- Joins the moving rod of a small actuator to the customer's 4 mm pin.
- Datum: the rod's front end face, on its axis.
- Pin: crosses the axis 4.4 mm ahead.
- Rod: 9 mm outside, with a socket 7.5 mm in diameter and 10.1 deep. Its wall is pressed inward 0.3 mm at four places, at 45° to the pin and 6.5 mm behind the datum.
- A rotating 5 mm screw stands inside the rod. With the rod fully back, its tip comes within 0.1 mm of the datum plane and must touch nothing.
- There, the first 0.5 mm ahead of the datum also enters a 9.1 mm guide bore.
- Loads: 34 N along the rod, 30 N across the pin.
- Quantity: 10,000 a year. Hobby use, dry.

The screw's tip decides this piece: the spigot that holds the eye must be hollow. A core 5.4 mm wide at its mouth and 10 mm deep runs 0.5 mm past the rod's end, which leaves 0.6 mm ahead of the tip. The wall round it is about 1.1 mm, and 0.78 under the crimp flats. An M8 thread would leave less, so the joint is a press fit with four moulded flats.

PA6-GF30 is stiff enough for that thin wall, and one moulding gives head, bore, flats and core without machining.

The head keeps the rod's 9 mm diameter, so its 1.4 mm round collar can enter the guide. Beyond that it is 6 mm across flats. The 4.2 mm bore gives the pin 0.2 mm of play, with 1.8 mm of material ahead of it and 1.8 mm between it and the core. A domed nose lets the eye swing in its bracket.

The model, in CadQuery:

```python
"""Front eye."""

import cadquery as cq

EYE_BORE = 4.2  # for a 4 mm clevis pin (ISO 2341) or an M4 screw
LEAD_IN = 0.3
PRESS = 0.02  # interference of the pressed seats
SEAT = 0.03  # here only a tolerance for picking edges
CORE_DRAFT = 0.5
ROD_D = 9
SPIGOT_D, SPIGOT_L, CRIMP_AT, CRIMP_W = 7.5, 9.5, 6.5, 1.6  # the spigot, on which the rod is crimped
EYE_CRIMP = (4, 0.3, 45)  # number of flats, their depth, angle of the first from the pin; shallow, to spare the thread of the nut at the rod's other end, which has the same flats
EYE_FLATS, EYE_COLLAR, EYE_CENTRE, EYE_L = 6, 1.4, 4.4, 8.3
EYE_DOME, EYE_NOSE_R, EYE_EDGE_R, EYE_ROOT_R = 1.1, 0.6, 0.3, 0.4
EYE_CORE_D, EYE_CORE_L = 5.4, 10  # takes the lead screw's tip


def crimp_punches(d, z, flats, depth, angle):
    """Flat punches, evenly spaced round a diameter d."""
    floor = d / 2 - depth
    punch = (
        cq.Workplane("XZ")
        .polyline([(floor, z - CRIMP_W / 2), (floor + CRIMP_W, z - CRIMP_W), (floor + CRIMP_W, z + CRIMP_W), (floor, z + CRIMP_W / 2)])
        .close()
        .extrude(ROD_D / 2, both=True)
    )
    punches = cq.Workplane()
    for i in range(flats):
        turned = punch.rotate((0, 0, 0), (0, 0, 1), angle + i * 360 / flats)
        punches = turned if i == 0 else punches.union(turned)
    return punches


def eye_head():
    """z = 0 on the rod's tip; the pin lies along x."""
    dome_r = ((ROD_D / 2) ** 2 + EYE_DOME**2) / (2 * EYE_DOME)
    dome_z = EYE_L - dome_r
    # the nose's rounding touches the rod's side and the dome
    nose_x = ROD_D / 2 - EYE_NOSE_R
    nose_h = ((dome_r - EYE_NOSE_R) ** 2 - nose_x**2) ** 0.5
    k = dome_r / (dome_r - EYE_NOSE_R)
    # revolved from the YZ plane, so that the seam stays clear of the rounded edges
    head = (
        cq.Workplane("YZ")
        .lineTo(ROD_D / 2, 0)
        .lineTo(ROD_D / 2, dome_z + nose_h)
        .tangentArcPoint((k * nose_x, dome_z + k * nose_h), relative=False)
        .tangentArcPoint((0, EYE_L), relative=False)
        .close()
        .revolve(360, (0, 0, 0), (0, 1, 0))
    )
    sides = (
        cq.Workplane(origin=(0, 0, EYE_COLLAR + EYE_L / 2))
        .rarray(EYE_FLATS + ROD_D, 1, 2, 1)
        .box(ROD_D, 2 * ROD_D, EYE_L)
        .edges("|Y")
        .fillet(EYE_ROOT_R)
    )
    bore = cq.Workplane("YZ", origin=(0, 0, EYE_CENTRE)).circle(EYE_BORE / 2).extrude(ROD_D, both=True)
    return (
        head.cut(sides)
        .edges("not |Y")
        .filter(lambda e: abs(e.Center().x) > EYE_FLATS / 2 - SEAT and e.Center().z > EYE_COLLAR - SEAT)
        .fillet(EYE_EDGE_R)
        .cut(bore)
    )


# spigot with four flats for the crimp, cored out
spigot = (
    cq.Workplane()
    .circle((SPIGOT_D + PRESS) / 2)
    .extrude(-SPIGOT_L)
    .faces("<Z")
    .edges()
    .chamfer(LEAD_IN)
)
core = (
    cq.Workplane(origin=(0, 0, -SPIGOT_L))
    .circle(EYE_CORE_D / 2)
    .extrude(EYE_CORE_L, taper=CORE_DRAFT)
)

result = (
    eye_head()
    .union(spigot)
    .cut(crimp_punches(SPIGOT_D, -CRIMP_AT, *EYE_CRIMP))
    .cut(core)
)
```
